This is the right half of a robot's white helmet, seen from all sides at eye level. Datum: robot centre, right −x, front −y, heights from the floor.

- Skin at the middle plane: y −176 to 159, height 1,334 to 1,599. At x −90, where a removable ear panel closes it on a 1 mm steel ring: y −140 to 126, height 1,367 to 1,576. It is crowned in between.
- The other half meets it at x 0. A strap 20 mm wide lies behind the joint from the visor's upper end down the back to the neck. Under the crown it opens into a ring round the microphones; inside that, from y 57 to 107, nothing backs the joint. Underneath, the neck collar is bonded to both halves as far forward as y −54; from there to the chin, 34 mm, the joint has only its glued edges.
- A clear visor fills the front from chin to crown, out to x −83, flush with the skin. Its side lies on a ledge bonded inside this half, from x −77 to −87.5.
- The neck's square boss, 66 mm wide, enters from below, centred at y 5.
- Microphones lie under the crown, on a 60 mm disc centred at x 0, y 82, and must hear through.
- Load: a 40 N push.
- 120 yearly; tool money is short.

A thin, painted shell with one visible face, needed 120 times a year, suits ABS formed on a single-sided tool. Splitting the helmet in the middle makes this possible: from the joint toward the ear every section gets smaller, so the half leaves its tool along x. The wall is 3 mm.

The ear side stays open, and the edge ends 0.15 mm short of x −90 to leave a glue line for the steel ring.

A router cuts the openings. The visor's has 0.6 mm of gap, measured along x at the side and along y at chin and crown; square to the slanting cut it narrows to about 0.4 mm at the crown's outer corner. Beside the face only a narrow band, about 6 mm seen from the front, remains between visor and ear; it is weak until a ledge is bonded behind it, so the half needs care until then.

At the neck the notch reaches 33.3 mm from the middle, 0.3 mm more than the boss. Ten 3 mm holes, half of two rings of 44 and 26 mm, let sound through to the microphones. No hole touches the joint.

The model, in CadQuery:

```python
"""Helmet right."""

import math
import cadquery as cq

WALL = 3
BOND = 0.15
PLAY = 0.3
HEAD = [(-176, 1467), (-159, 1529), (-114, 1574), (-52, 1593), (12, 1599), (76, 1597), (134, 1578), (159, 1523), (147, 1461),
        (111, 1409), (58, 1373), (1, 1344), (-62, 1334), (-121, 1356), (-164, 1403)]
EAR = [(-137, 1466), (-126, 1514), (-94, 1550), (-47, 1565), (1, 1570), (50, 1573), (98, 1562), (123, 1522), (110, 1476),
       (80, 1437), (42, 1406), (0, 1382), (-48, 1370), (-94, 1383), (-127, 1419)]
HEAD_HALF, EAR_RIM, VISOR_HALF, VISOR_GAP = 90, 3, 83, 0.6
VISOR_CHIN = [(-88, 1322), (-94, 1362), (-122, 1402)]  # arcs that end the visor, seen from the side
VISOR_CROWN = [(-16, 1556), (30, 1579), (52, 1612)]
NECK_Y = 5


def circle_of(diameter, count, start=0):
    return [(diameter / 2 * math.cos(turn := math.radians(start + 360 * k / count)), diameter / 2 * math.sin(turn)) for k in range(count)]


NECK_SQUARE = 60
NECK_NOTCH = NECK_SQUARE / 2 + WALL + PLAY
MIKE_PORT = 3
MIKE_AT = (0, 82, 1582)
MIKE_PORTS = circle_of(44, 12, 15) + circle_of(26, 8, 22.5)


def around(outline, turn, grown=0):
    """The point (y, z) of a smooth closed outline through an odd number of points, grown outward."""
    if grown:
        (y, z), (y0, z0), (y1, z1) = (around(outline, turn + d) for d in (0, -1, 1))
        step = math.hypot(y1 - y0, z1 - z0)
        return y - grown * (z1 - z0) / step, z + grown * (y1 - y0) / step
    count = len(outline)
    weights = [(1 + 2 * sum(math.cos(m * (math.radians(turn) - k * math.tau / count)) for m in range(1, count // 2 + 1))) / count for k in range(count)]
    return tuple(sum(w * p[c] for w, p in zip(weights, outline)) for c in (0, 1))


def head_point(turn, x):
    """The helmet is crowned from ear to ear."""
    share = 0.7 * (x / HEAD_HALF) ** 2 + 0.3 * (x / HEAD_HALF) ** 8
    return cq.Vector(x, *(a + (b - a) * share for a, b in zip(around(HEAD, turn + 230), around(EAR, turn + 230, EAR_RIM))))


def under(point, turn, station, depth):
    """The point of a section that lies so deep under the skin."""
    spot = point(turn, station)
    if not depth:
        return spot
    along = (point(turn + 1, station) - point(turn - 1, station)).normalized()
    normal = along.cross(point(turn, station + 0.5) - point(turn, station - 0.5)).normalized()
    inward = point(turn + 180, station) - spot
    inward = (inward - along * inward.dot(along)).normalized()
    return spot + inward * (depth / abs(inward.dot(normal)))


def ring_of(points):
    """A smooth closed wire through points."""
    return cq.Wire.assembleEdges([cq.Edge.makeSpline(points, periodic=True, parameters=list(range(len(points) + 1)))])


def lofted(point, first, last, steps, depth=0, count=24):
    """A smooth solid through even sections of a skin, so deep under it."""
    stations = [first + (last - first) * k / steps for k in range(steps + 1)]
    rings = [ring_of([under(point, 360 * k / count, station, depth) for k in range(count)]) for station in stations]
    return cq.Workplane(obj=cq.Solid.makeLoft(rings))


def head(depth=0):
    return lofted(head_point, -HEAD_HALF - depth / 4, HEAD_HALF + depth / 4, 18, depth, 30)


def slab(x0, x1, y0, y1, z0, z1):
    return cq.Workplane("XY").box(x1 - x0, y1 - y0, z1 - z0, centered=False).translate((x0, y0, z0))


def visor_zone(grown=0):
    """Where the helmet's band is visor."""
    chin, crown = ([(y + grown, z) for y, z in arc] for arc in (VISOR_CHIN, VISOR_CROWN))
    return (
        cq.Workplane("YZ")
        .moveTo(*chin[0])
        .threePointArc(chin[1], chin[2])
        .lineTo(-90, 1500)
        .lineTo(*crown[0])
        .threePointArc(crown[1], crown[2])
        .lineTo(-200, 1612)
        .lineTo(-200, 1322)
        .close()
        .extrude(VISOR_HALF + grown, both=True)
    )


def make_helmet_left():
    """The halves are bonded on the strap and the neck collar."""
    ports = cq.Workplane("XY", origin=MIKE_AT).pushPoints(MIKE_PORTS).circle(MIKE_PORT / 2).extrude(30)
    return (
        head()
        .cut(head(WALL))
        .intersect(slab(BOND / 2, HEAD_HALF - BOND, -200, 200, 1300, 1620))
        .cut(visor_zone(VISOR_GAP))
        .cut(slab(-NECK_NOTCH, NECK_NOTCH, NECK_Y - NECK_NOTCH, NECK_Y + NECK_NOTCH, 1300, 1400))
        .cut(ports)
    )


result = make_helmet_left().mirror("YZ")
```
